The head of a small robot is a servo that turns on its own output disc. This part holds the disc still above the torso. Datum: the inner face of the chest plate, on the midline, level with the lower row of neck holes.

- Chest plate: 1.5 mm thick, 2.4 mm holes 7 mm to each side at heights 0 and 7.5. Screws enter from the front; the rear cannot be reached with a nut. The plate's upper edge is at 23.5.
- Disc: face down at height 37.25, axis 38.25 mm behind the datum, four M2.5 threads on a 14 mm circle. The M3 screw in its centre goes in last, from below; its head, 5.6 mm wide, stands on the disc's face.
- The back plate, 40.5 mm behind, has a notch 41 mm wide with its floor at 23.5.
- The head clears the shoulders by 2.5 mm, so height may vary by about 1 mm.
- Load: 60 g of head, and 1.5 N m about the vertical if the head is held.

One per robot, 1,000 a year.

With no room for nuts, the bracket itself must hold the threads. M2 × 4 screws through the 1.5 mm chest plate leave 2.5 mm, so the sheet is 2.5 mm thick and each screw uses its full depth. It is 5052, laser cut, bent twice, then tapped in a jig and anodised.

A 22 mm wide shelf carries the disc and passes through the notch in the back plate. From there a ramp slopes down at 25 degrees to a leg that lies flat behind the chest plate. Only two bends stand between screws and head; one degree of error over 38 mm moves the head by 0.7 mm.

The leg widens to 32 mm for the case where someone holds the head. The torque then pries the leg off the plate about its far edge, 23 mm from the farther screws. 1.5 N m / 23 mm is 65 N, or 33 N for each of the two.

The part in FreeCAD (millimetres):

```python
"""Neck bracket.

The origin is the middle of the disc's face; z points down and y toward the chest plate, so the brief's datum lies at (0, 38.25, 37.25).
The constants for heights on the torso count from 74.5 below that datum, and HEAD_Y from 20.25 behind it.
"""

import math
import FreeCAD as App
import Part
from FreeCAD import Vector

SERVO_H = 40.5
SERVO_NOSE = 10.0
FACE = SERVO_H / 2
HOLE_SIDE = 7.0
M2 = 2.0
M25_CLEAR = 2.7
DISC_FACE = 26.0
BOLT_CIRCLE, CENTRE_HOLE = 14.0, 8.0
BRACKET_W = 20.0
SHOULDER_Z = 105.0
CHEST_TOP = SHOULDER_Z + SERVO_NOSE
NECK_HOLES_Z = (82.0, 74.5)
HEAD_Y, HEAD_GAP = 18.0, 2.5
HEAD_Z = CHEST_TOP + HEAD_GAP + FACE
NECK_T, NECK_W, NECK_LEG_W, NECK_SLOPE, NECK_BOTTOM = 2.5, 22.0, 32.0, 25.0, 70.5
SIDES = (1, -1)


def flange(body, start, leaf, width, t, angle=90):
    """Adds a bend and the flat leaf beyond it, and gives the leaf's place."""
    axis = Vector(0, 0, 2 * t)
    x, y = width / 2, 0
    section = Part.Face(Part.makePolygon([Vector(-x, y, 0), Vector(x, y, 0), Vector(x, y, t), Vector(-x, y, t), Vector(-x, y, 0)]))
    bend = section.revolve(axis, Vector(1, 0, 0), angle).transformed(start.toMatrix())
    turn = App.Placement(axis, App.Rotation(Vector(1, 0, 0), angle))
    place = start * turn * App.Placement(-axis, App.Rotation())
    return body.multiFuse([bend, leaf.transformed(place.toMatrix())]), place


def both(points):
    return [(side * x, y) for x, y in points for side in SIDES]


def round_corners(sheet, points, radius):
    edges = [e for e in sheet.Edges if any(all(math.dist((v.X, v.Y), p) < 0.01 for v in e.Vertexes) for p in points)]
    return sheet.makeFillet(radius, edges)


def drill(points, d):
    return [Part.makeCylinder(d / 2, NECK_T + 2, Vector(x, y, -1)) for x, y in points]


def horn_holes(turn=45, d=M25_CLEAR):
    """Four holes on the bolt circle round a centre hole that clears the disc's own screw."""
    angles = [math.radians(turn + 90 * i) for i in range(4)]
    bolts = [(BOLT_CIRCLE / 2 * math.cos(a), BOLT_CIRCLE / 2 * math.sin(a)) for a in angles]
    return drill([(0, 0)], CENTRE_HOLE) + drill(bolts, d)


NECK_HOLES = both([(HOLE_SIDE, z) for z in NECK_HOLES_Z])

NECK_SHELF = BRACKET_W / 2 + 1.5
NECK_RAMP = (HEAD_Y + FACE - NECK_SHELF - 2 * NECK_T) / math.cos(math.radians(NECK_SLOPE))
NECK_LEG_TOP = HEAD_Z - DISC_FACE - 2 * NECK_T - NECK_RAMP * math.sin(math.radians(NECK_SLOPE))
NECK_THREADS = [(x, NECK_LEG_TOP - z) for x, z in NECK_HOLES]


def neck_shelf():
    shelf = Part.makeBox(NECK_W, 2 * NECK_SHELF, NECK_T, Vector(-NECK_W / 2, -NECK_SHELF, 0))
    shelf = round_corners(shelf, both([(NECK_W / 2, -NECK_SHELF)]), NECK_W / 4)
    return shelf.cut(horn_holes())


def neck_ramp():
    """Widens toward the leg, and is parallel where it lies on the brake's die."""
    edge = [(NECK_W / 2, 0), (NECK_W / 2, NECK_RAMP / 3), (NECK_LEG_W / 2, 2 * NECK_RAMP / 3), (NECK_LEG_W / 2, NECK_RAMP)]
    outline = [Vector(x, y, 0) for x, y in edge + [(-x, y) for x, y in edge[::-1]]]
    ramp = Part.Face(Part.makePolygon(outline + outline[:1])).extrude(Vector(0, 0, NECK_T))
    return round_corners(ramp, both(edge[1:3]), 4)


def neck_leg(threads):
    length = NECK_LEG_TOP - NECK_BOTTOM
    leg = Part.makeBox(NECK_LEG_W, length, NECK_T, Vector(-NECK_LEG_W / 2, 0, 0))
    leg = round_corners(leg, both([(NECK_LEG_W / 2, length)]), 1)
    return leg.cut(drill(threads, M2))


def make_neck_bracket():
    """Holds the head servo's horn high enough for the head to turn over the shoulders"""
    start = App.Placement(Vector(0, NECK_SHELF, 0), App.Rotation())
    neck, ramp = flange(neck_shelf(), start, neck_ramp(), NECK_W, NECK_T, NECK_SLOPE)
    ramp_end = ramp * App.Placement(Vector(0, NECK_RAMP, 0), App.Rotation())
    neck, _ = flange(neck, ramp_end, neck_leg(NECK_THREADS), NECK_LEG_W, NECK_T, 90 - NECK_SLOPE)
    return neck.removeSplitter()


result = make_neck_bracket()
Part.show(result)
```
